The frame of a 117 g guarded quadcopter carries everything else and keeps walls away from four propellers of 25.3 mm swept radius; 10,000 are needed a year. From the centre of the floor's top face (nose to −y), motors stand at (±33.6, ±33.6), each with a 13.6 mm base, four M2 threads on a 9 mm circle, on x and y, a 5 mm flange and shaft end reaching 2 mm down and three 0.9 mm leads running inward, and the blade tips pass 12.8 to 15 mm up; M2 board screws sit at (±10, ±10), canopy screws at (±24, 0.5) and (±8.4, 16.3), a 10 × 3 × 14 mm receiver stands with its front face at y −21.2, and a 24 × 48 mm battery lies underneath in a 12 × 1 mm strap, held 2 mm below the floor by a foam pad cut out for the air. Each rotor lifts 1.2 N, a 20 N knock may strike the guard sideways, and cooling air must pass the floor.

Knocks arrive at the guard, so I want no joints there: floor, arms, struts and rim are one injection moulding in polycarbonate, a tough plastic.

- The rim is a single band of lobes and waists, 4.2 mm high at blade-tip level. Four struts per motor carry it, 2.9 mm clear of the tips.
- Rim and struts lean outward as they rise, so the basket draws straight off its plug.
- In lift, arms 6 × 3 mm see only 1.2 N × 26 mm / 8.9 mm³ = 3.5 MPa. A knock loads them harder: 20 N along one arm, at the rim 16.4 mm above the arm's middle, can bend it with 20 N × 16.4 mm / 8.9 mm³ = 37 MPa, over half of polycarbonate's yield stress of about 60 MPa.
- Each motor sits in a collar of 13.9 mm bore, which runs on as two walls that guide the leads. A 5.4 mm hole clears the flange and shaft end.
- Board and canopy screw heads sink 1.6 mm into the underside, clear of the battery.
- The strap lies in a channel 1.2 mm deep, two 9 × 8 mm windows admit air from the 2 mm gap above the battery, and a wall in the nose holds the receiver.
- The 9 mm centre hole is drilled and removes the sprue.

Whether the struts and arms share 20 N safely must be tested.

The part in build123d (millimetres):

```python
"""Frame. Heights count from the floor's underside, 3 mm below the brief's datum; those in HOOD and WING count from the datum."""

import functools
import math
from build123d import *

WHEELBASE = 95
MOTOR_XY = WHEELBASE / 2 / math.sqrt(2)
DRAFT = 2
M2_CLEAR = 2.2
FLOOR_T = 3
PAD_D, PAD_RELIEF_D = 16.5, 5.4  # the relief clears bearing flange and clip
COLLAR_H, COLLAR_BORE, COLLAR_INSET = 2, 13.9, 0.1  # each motor's base stands in a shallow cup
GUIDE_L, GUIDE_W, GUIDE_GAP = 14.5, 7.4, 4.8  # two walls lead its wires out of the cup onto the arm
ARM_W, ARM_ROOT_R, STRUT_BLEND_R = 6, 1.2, 0.5
BAR_W, BAR_T, BAR_BOW = 3, 2.8, 2.2
RIM_TOP, RIM_H, RIM_W = 20, 4.2, 2.3
LOBE_R, WAIST_R = 28.9, 12.6  # both at the rim's inner top edge
RIM_INNER_LEAN, RIM_OUTER_LEAN = 6, 7.5
WAIST_CENTRE = MOTOR_XY + math.sqrt((LOBE_R + WAIST_R) ** 2 - MOTOR_XY**2)
WAIST_ARC = 2 * math.degrees(math.asin(MOTOR_XY / (LOBE_R + WAIST_R)))
LOBE_ARC = 90 + WAIST_ARC
STRUT_W, STRUT_T, STRUT_PITCH, STRUTS = 2.9, 2.4, 60, 4
STRUT_ROOT_R, KNEE_Z, FLARE_R, STRUT_PROUD = 10, 5.9, 3.4, 0.25  # its flat inner face is a chord of the rim
CENTRE_HOLE_D, VENT_Y, VENT_SIZE = 9, 13, (9, 8)  # air enters by two windows in the floor and under the open nose
RECEIVER_Y, RECEIVER_WALL = -21.2, (8, 1.4, 9)  # the receiver's seat in the nose, in cool air and away from the transmitter
STRAP_SLOT, CHANNEL_DEPTH = (2.4, 13), 1.2
CAPACITOR_AT, CAPACITOR_RECESS = (4.1, 8), (11.4, 5, 0.7)  # two bulk capacitors hang under the speed controller, over a recess in the floor
STACK_PITCH = 20  # standard 20 x 20 M2 flight stack
HEAD_SEAT_D, HEAD_SEAT_H = 4.4, 1.6  # screw heads lie sunk above the battery
HOOD = [(0, 21.2, -21.8, 21.2, 10.6, 0), (8, 20.3, -21.5, 20.3, 8, 1), (16, 19.1, -21.1, 19, 5.4, 1.4), (23, 17.6, -20.6, 17.3, 3.2, 1),
        (29, 15.9, -19.9, 15.3, 1.2, 0.4), (34, 14.2, -18.7, 13.2, 0.3, -0.4), (38.5, 12.2, -16.8, 10.5, 0, -0.6), (42, 9.8, -14.3, 7.6, 0, -0.3),
        (44.3, 7.1, -11.5, 4.4, 0, 0), (45.5, 4.2, -8.4, 1.1, 0, 0), (46, 1.5, -5.3, -2, 0, 0)]
WING = [(0, 29.8), (6, 27.9), (12, 24.1), (19, 18.4), (24, 13.6)]  # height, tip
WING_Y, WING_TIP_R, WING_SWEEP, WING_ROOT = 0.5, 4.5, 32, 8
WING_SCREW_X, TAIL_SCREW_X, TAIL_SCREW_Y = 24, 8.4, 16.3
TAIL_SCREWS = [(-TAIL_SCREW_X, TAIL_SCREW_Y), (TAIL_SCREW_X, TAIL_SCREW_Y)]
CANOPY_SCREWS = [(-WING_SCREW_X, WING_Y), (WING_SCREW_X, WING_Y), *TAIL_SCREWS]
MOTOR_PCD = 9  # standard 11xx mount, four M2
BATTERY = (24, 48, 17)
UP, DOWN = (Align.CENTER, Align.CENTER, Align.MIN), (Align.CENTER, Align.CENTER, Align.MAX)


def tan(degrees):
    return math.tan(math.radians(degrees))


def rim_inner(z):
    return LOBE_R - (RIM_TOP - z) * tan(RIM_INNER_LEAN)


def rim_outer(z):
    return LOBE_R + RIM_W - (RIM_TOP - z) * tan(RIM_OUTER_LEAN)


def rim_section():
    low = RIM_TOP - RIM_H
    with BuildSketch() as section:
        Polygon((rim_inner(low), low), (rim_outer(low), low), (rim_outer(RIM_TOP), RIM_TOP), (LOBE_R, RIM_TOP), align=None)
        fillet(section.vertices().group_by(Axis.Y)[-1], 0.9)
        fillet(section.vertices().group_by(Axis.Y)[0].sort_by(Axis.X)[-1], 0.5)
    return section.sketch


def strut():
    """Runs out along +X from a motor's axis, rises a little, and bends up into the rim with a flare."""
    low = RIM_TOP - RIM_H
    top, root, heel = low + 0.8, PAD_D / 2 - 1, KNEE_Z - STRUT_T
    with BuildPart() as rod:
        with BuildSketch(Plane.XZ) as side:
            Polygon((root, FLOOR_T), (root, FLOOR_T - STRUT_T), (STRUT_ROOT_R, FLOOR_T - STRUT_T), (rim_outer(heel), heel), (rim_outer(top) - 0.45, top),
                    (rim_inner(top) + 0.1, top), (rim_inner(low) - STRUT_PROUD, low), (rim_inner(KNEE_Z) - STRUT_PROUD, KNEE_Z), (STRUT_ROOT_R, FLOOR_T), align=None)
            for corner, radius in (((rim_outer(heel), heel), 3.2), ((rim_inner(KNEE_Z), KNEE_Z), 1.8), ((STRUT_ROOT_R, 0), 10)):
                fillet(side.vertices().sort_by_distance(corner)[0], radius)
        extrude(amount=3 * FLARE_R, both=True)
        with BuildSketch(Plane.YZ):
            with BuildLine():
                flank = PolarLine((STRUT_W / 2 - KNEE_Z * tan(1.5), 0), low - FLARE_R + 0.4, 88.5)
                flare = JernArc(flank @ 1, flank % 1, FLARE_R, -58)
                lap = Line(flare @ 1, flare @ 1 + (flare % 1) * 3)
                Polyline(lap @ 1, (0, (lap @ 1).Y), (0, 0), flank @ 0)
            make_face()
            mirror(about=Plane.YZ)
        extrude(amount=2 * LOBE_R, mode=Mode.INTERSECT)
        back = [f for f in rod.faces() if abs(f.center().Y) < 0.1 and f.center().Z < top - 0.1 and f.normal_at().Z < -0.01]
        fillet([e for f in back for e in f.edges() if abs(e.center().Y) > 1], 0.8)
    return rod.part


def bar():
    """Ties two motor pads; it lies along Y and bows out toward +X."""
    with BuildPart() as tie:
        with BuildLine() as path:
            SagittaArc((0, -MOTOR_XY), (0, MOTOR_XY), -BAR_BOW)
        with BuildSketch(Plane((BAR_BOW, 0, BAR_T / 2 + 0.1), x_dir=(1, 0, 0), z_dir=(0, -1, 0))) as section:
            Trapezoid(BAR_W, BAR_T, 90 - DRAFT, rotation=180)
            fillet(section.vertices(), 0.7)
        sweep(path=path.line)
    return tie.part


def pad_outline(inset=0):
    """A motor's round pad, and toward -X the wider end of its arm."""
    with BuildSketch() as outline:
        Circle(PAD_D / 2 - inset)
        Rectangle(GUIDE_L - inset, GUIDE_W - 2 * inset, align=(Align.MAX, Align.CENTER))
        fillet([v for v in outline.vertices() if -PAD_D / 2 < v.X < 0], ARM_ROOT_R + inset)
    return outline.sketch


def motor_pad():
    with BuildPart() as pad:
        with BuildSketch(Plane.XY.offset(FLOOR_T)):
            add(pad_outline())
        extrude(amount=-FLOOR_T, taper=DRAFT)
    return pad.part


def motor_cup():
    """A collar on the pad, which runs out along the arm as two guide walls."""
    with BuildPart() as cup:
        with BuildSketch(Plane.XY.offset(FLOOR_T)):
            add(pad_outline(COLLAR_INSET))
            Circle(COLLAR_BORE / 2, mode=Mode.SUBTRACT)
            Rectangle(GUIDE_L, GUIDE_GAP, align=(Align.MAX, Align.CENTER), mode=Mode.SUBTRACT)
        extrude(amount=COLLAR_H, taper=DRAFT / 2)
    return cup.part


def receiver_seat():
    """A tongue of the floor under the nose, with an upright wall at its tip."""
    width, thickness, height = RECEIVER_WALL
    with BuildPart() as seat:
        with BuildSketch(Plane((0, RECEIVER_Y - thickness, FLOOR_T))):
            Rectangle(width, 4 * thickness, align=(Align.CENTER, Align.MIN))
        extrude(amount=-FLOOR_T / 2, taper=DRAFT)
        with BuildSketch(Plane((0, RECEIVER_Y - thickness, FLOOR_T))):
            Rectangle(width, thickness, align=(Align.CENTER, Align.MIN))
        extrude(amount=height, taper=DRAFT / 2)
    return seat.part


def wing_section(tip, inset=0):
    """A wing toward +X: a round tip and two swept edges."""
    radius = WING_TIP_R - inset
    apex = tip - WING_TIP_R + radius / math.sin(math.radians(WING_SWEEP))
    half = (apex - WING_ROOT) * tan(WING_SWEEP)
    with BuildSketch() as section:
        Polygon((apex, 0), (WING_ROOT, half), (WING_ROOT, -half), align=None)
        fillet(section.vertices().sort_by(Axis.X)[-1], radius)
    return section.sketch


def floor_window(width, length, radius):
    """A hole through the floor, wider below."""
    with BuildPart() as window:
        for z in (0, FLOOR_T):
            draft = (FLOOR_T - z) * tan(1)
            with BuildSketch(Plane.XY.offset(z)):
                RectangleRounded(width + 2 * draft, length + 2 * draft, radius + draft)
        loft(ruled=True)
    return window.part


@functools.cache
def make_frame():
    with BuildPart() as lobe:
        revolve(Plane.XZ.rotated((0, 0, -LOBE_ARC / 2)) * rim_section(), Axis.Z, LOBE_ARC)
        with PolarLocations(0, STRUTS, -STRUT_PITCH * (STRUTS - 1) / 2, STRUT_PITCH * STRUTS):
            add(strut())
    with BuildPart() as waist:
        revolve(Plane.XZ.rotated((0, 0, -WAIST_ARC / 2)) * Pos(-LOBE_R - WAIST_R, 0) * rim_section(), Axis.Z, WAIST_ARC)
    with BuildPart() as frame:
        Cone(HOOD[0][1] - FLOOR_T * tan(DRAFT), HOOD[0][1], FLOOR_T, align=UP)  # the floor follows the canopy's foot
        for turn in (0, 180):
            extrude(Pos(0, WING_Y, FLOOR_T) * Rot(0, 0, turn) * wing_section(WING[0][1]), -FLOOR_T, taper=DRAFT)
        for turn in (45, -45):  # arms
            with BuildSketch(Plane.XY.offset(FLOOR_T)):
                Rectangle(WHEELBASE, ARM_W, rotation=turn)
            extrude(amount=-FLOOR_T, taper=DRAFT)
        upright = [e for e in frame.edges().filter_by_position(Axis.Z, 0.1, FLOOR_T - 0.1) if e.center().length < WHEELBASE / 4]
        fillet([e for e in upright if abs(abs(abs(e.center().X) - abs(e.center().Y)) / math.sqrt(2) - ARM_W / 2) < 0.1], ARM_ROOT_R)
        add(receiver_seat())
        with PolarLocations(WHEELBASE / 2, 4, 45):
            add(motor_pad())
        with PolarLocations(WHEELBASE / 2, 4, 45):
            add(lobe.part)
        roots = frame.edges(Select.LAST).filter_by_position(Axis.Z, 0.1, FLOOR_T - 0.1)
        fillet([e for e in roots if math.hypot(abs(e.center().X) - MOTOR_XY, abs(e.center().Y) - MOTOR_XY) < PAD_D / 2], STRUT_BLEND_R)
        with PolarLocations(MOTOR_XY, 4):
            add(bar())
        with PolarLocations(WHEELBASE / 2, 4, 45):
            add(motor_cup())
        with PolarLocations(WAIST_CENTRE, 4):
            add(waist.part)
        Cylinder(CENTRE_HOLE_D / 2, FLOOR_T, align=UP, mode=Mode.SUBTRACT)  # drilled; it takes the sprue away
        with GridLocations(0, 2 * VENT_Y, 1, 2):
            add(floor_window(*VENT_SIZE, 2), mode=Mode.SUBTRACT)
        with GridLocations(BATTERY[0] + STRAP_SLOT[0], 0, 2, 1):
            add(floor_window(*STRAP_SLOT, 0.4), mode=Mode.SUBTRACT)
        with Locations((0, 0, FLOOR_T)):  # the strap lies sunk under the speed controller
            Box(BATTERY[0] + STRAP_SLOT[0], STRAP_SLOT[1] - 0.4, CHANNEL_DEPTH, align=DOWN, mode=Mode.SUBTRACT)
        with BuildSketch(Plane((0, CAPACITOR_AT[1], FLOOR_T))):
            RectangleRounded(*CAPACITOR_RECESS[:2], 0.5)
        extrude(amount=-CAPACITOR_RECESS[2], taper=DRAFT, mode=Mode.SUBTRACT)
        with GridLocations(2 * MOTOR_XY, 2 * MOTOR_XY, 2, 2):
            Cylinder(PAD_RELIEF_D / 2, FLOOR_T, align=UP, mode=Mode.SUBTRACT)
            with PolarLocations(MOTOR_PCD / 2, 4):
                Cylinder(M2_CLEAR / 2, FLOOR_T, align=UP, mode=Mode.SUBTRACT)
        with Locations(*GridLocations(STACK_PITCH, STACK_PITCH, 2, 2), *CANOPY_SCREWS):
            Cylinder(M2_CLEAR / 2, FLOOR_T, align=UP, mode=Mode.SUBTRACT)
            Cylinder(HEAD_SEAT_D / 2, HEAD_SEAT_H, align=UP, mode=Mode.SUBTRACT)
        with BuildSketch():  # the tail's seats open to the edge
            for x, y in TAIL_SCREWS:
                SlotCenterPoint(Vector(x, y) * 1.1, (x, y), HEAD_SEAT_D)
        extrude(amount=HEAD_SEAT_H, mode=Mode.SUBTRACT)
    return frame.part


result = make_frame()
```
